Two rotary stages face each other on one fixed vertical post. Your part sits between them and sets how far apart and how parallel they are.

Measured from the midpoint on the axis, the fixed spindle ends lie at z = ±7.5 mm. Each is a ring of Ø18 outside and Ø12 inside, chamfered to a contact face of Ø13 to 17.4, with a 3.1 mm slot across it. The post is Ø11.99 and passes through. A screw clamps the stack with about 4 kN.

Around the spindle ends turn two dials, faces at z = ±7.9, each with a Ø29.5 opening that should be shielded from dust. Two arms swing past as well; their inner edges come to a radius of 20 mm. An arm's tip is 310 mm out, so any tilt shows there. Dark surface, dry room. Quantity: 100 a year.

Parallel end faces are the whole job: 0.01 mm of error across the 17.4 mm contact moves an arm's tip by 0.01 / 17.4 × 310 = 0.18 mm. A turned ring of 6061-T6 gives such faces cheaply, and anodising darkens it.

It is 15 mm high with a Ø12.1 bore over the post, measured before anodising. A Ø12 bore would be too tight: it leaves 0.01 mm over the Ø11.99 post, and a dyed anodic coat 0.015 mm thick, half of which grows inward on each wall, takes 0.015 mm from the diameter, so the finished bore would be 0.005 mm smaller than the post. At Ø12.1 the play of about 0.1 mm lets the hub sit only 0.05 mm off centre. The outside is Ø38. That covers the dials' openings by 4.25 mm all round, with a 0.4 mm gap to each dial face, and leaves 1 mm to the arms' inner edges.

The slotted contact ring has about 90 mm², so the clamp presses with 4,000 / 90 = 44 MPa, which aluminium bears easily. The outer edges have 0.5 mm chamfers; those at the bore are 0.45 mm, so that they end at Ø13 and match the contact ring's inner edge.

The model, in CadQuery:

```python
"""Hub."""

import cadquery as cq

EDGE = 0.5
PLATE_T = 8.5
GAP = 0.4
DIAL_TOP = 37
ARM_T = 6.5
ARM_GAP = 2.8  # between the two arms: under its rated load the upper arm's tip drops 1.7 by bending and 0.5 by the bearings
MID_Z = PLATE_T + DIAL_TOP + ARM_T + ARM_GAP / 2
SPINDLE_H = DIAL_TOP + GAP
HUB_D, HUB_H = 38, 2 * (MID_Z - PLATE_T - SPINDLE_H)
POST_D = 12
HUB_BORE = 12.1  # before anodising, which takes 0.015 from it: a bore of 12 would not go over the 11.99 post
BORE_EDGE = EDGE - (HUB_BORE - POST_D) / 2  # ends at the inner edge of the spindles' contact faces

result = (
    cq.Workplane("XY")
    .cylinder(HUB_H, HUB_D / 2)
    .faces(">Z")
    .workplane()
    .hole(HUB_BORE)
    .edges("%CIRCLE")
    .edges(cq.selectors.RadiusNthSelector(-1))
    .chamfer(EDGE)
    .edges("%CIRCLE")
    .edges(cq.selectors.RadiusNthSelector(0))
    .chamfer(BORE_EDGE)
)
```
